- Holds the air valve in the cap of a drone's spray tank, and keeps the cap's tether on.
- Datum: the top of the cap's hub, z = 0, on its axis. The hub is PP, 3 mm thick, with a 9.5 mm hole.
- The valve is a cartridge 6.35 mm across and 14.6 long, held by a light press fit. It enters from below, ends at z = 0 and needs a 3 mm air way to the outside.
- The tether is rubber, 2 mm thick, with an 11.6 mm hole. It must turn freely while the cap is screwed, and can be stretched over the button.
- The joint to the cap must be tight against pesticide and never come loose.
- 2,000 a year.

One moulding does three jobs in line. The stem, 9.5 mm across, goes through the cap's hub and is welded there; PP on PP makes that joint tight and permanent. It runs 14.6 mm down, the valve's whole length, with a wall of about 1.6 mm.

Above the hub is a neck 11 mm across and 2.2 high. That leaves the tether 0.2 mm of height and 0.6 of diameter in which to turn. The head, 21 mm across, is nearly twice the tether's hole, so the tether comes off only when stretched on purpose.

The part is injection moulded and parted under the head. A press fit needs a straight bore and a core needs draft, so the seat is cored small and then drilled to 6.2 mm, 0.15 under the valve. A 3 mm vent leads through the head.

The part in CadQuery (millimetres):

```python
"""Vent button. Its stem is welded into the cap and holds the valve; the tether swivels on its neck, whose underside is z = 0."""

import math
import cadquery as cq

BORE_DRAFT = 0.75
CAP_T = 3
BUTTON_D, BUTTON_H, BUTTON_NECK, STEM_D = 21, 3.5, 11, 9.5
VENT_D = 3
VALVE_L = 14.6
VALVE_SEAT = 6.2
TETHER_T = 2


def tan(angle):
    return math.tan(math.radians(angle))


def turned(points):
    """A feature revolved about Z from points (radius, z)."""
    return cq.Workplane("XZ").polyline(points).close().revolve(360, (0, 0, 0), (0, 1, 0))


r, head, stem = BUTTON_D / 2, TETHER_T + 0.2, STEM_D / 2
top = head + BUTTON_H

button = turned([(0, top), (r - 1.5, top - 0.4), (r - 0.05, top - 1.8), (r, head), (BUTTON_NECK / 2, head), (BUTTON_NECK / 2, 0), (stem, 0), (stem, -CAP_T), (stem - 0.2, -VALVE_L), (0, -VALVE_L)])
seat = turned([(0, -VALVE_L), (VALVE_SEAT / 2, -VALVE_L), (VALVE_SEAT / 2, 0), (0, VALVE_SEAT / 2 / tan(59))])
vent = turned([(0, 0), (VENT_D / 2 + top * tan(BORE_DRAFT), 0), (VENT_D / 2, top), (0, top)])

result = button.cut(seat).cut(vent)
```
